A belt idler turns on two ball bearings, and this post carries them. It stands on an aluminium plate over a 10.3 mm wide slot, along which the whole idler is moved to tension the belt.

Heights from the plate's top face:

- Two 15 × 32 × 9 bearings, one on the other, from 12 to 30 mm. Their inner rings are about 20 mm across at the face.
- A thick washer on top must clamp both inner rings.
- One M8 screw runs down the middle into a nut below the slot.
- The belt's centre is at 21 mm.

Belt tension pushes the idler sideways with about 1,000 N. The outer rings must turn freely, clear of the post. Expect dry, dusty air. We fit two in each robot, so 50 a year.

The post is a stepped sleeve with an 8.5 mm bore for the screw. The lower 12 mm is 20 mm across: it sets the roller's height and supports the inner ring without touching seal or outer ring. The upper part is 15 mm for the bearings.

That upper part is 17.5 mm long under 18 mm of bearings. The washer therefore lands on the rings 0.5 mm before it could land on the post, and clamps them.

At the shoulder the belt gives 1,000 N × 9 mm = 9 N m, or 30 MPa in the 15 mm section even without the screw's help. At the foot it is 21 N m. The 20 mm foot bridges the slot with nearly 5 mm on each side.

Free-cutting steel turns cleanly to the bearing size and stands the screw's clamping. The piece is turned, parted off and faced, with 5 µm of zinc against rust. The zinc adds 10 µm to the diameter, so the 15 mm part is turned to 14.97–14.98 mm. Plated, it measures 14.98–14.99 mm, and the bearings, with bores of 14.992–15.000 mm, slide on.

CAD program (FreeCAD, mm):

```python
"""Idler post."""

import FreeCAD as App
import Part
from FreeCAD import Vector

MOTOR_FACE = 19  # below its belt
MOTOR_PLATE_T = 8
SHAFT_D = 15
EDGE = 0.3  # lead-in chamfer

IDLER_FOOT = MOTOR_FACE + 1 - MOTOR_PLATE_T
end = IDLER_FOOT + 17.5
foot_r = 20 / 2
shaft_r = SHAFT_D / 2
bore_r = 8.5 / 2

# (r, z): up the outside, then down the bore
points = [
    (foot_r - EDGE, 0),
    (foot_r, EDGE),
    (foot_r, IDLER_FOOT - EDGE),
    (foot_r - EDGE, IDLER_FOOT),
    (shaft_r, IDLER_FOOT),
    (shaft_r, end - EDGE),
    (shaft_r - EDGE, end),
    (bore_r + EDGE, end),
    (bore_r, end - EDGE),
    (bore_r, EDGE),
    (bore_r + EDGE, 0),
]
half_section = Part.Face(Part.makePolygon([Vector(r, 0, z) for r, z in points + points[:1]]))

result = half_section.revolve(Vector(0, 0, 0), Vector(0, 0, 1), 360)
Part.show(result)
```
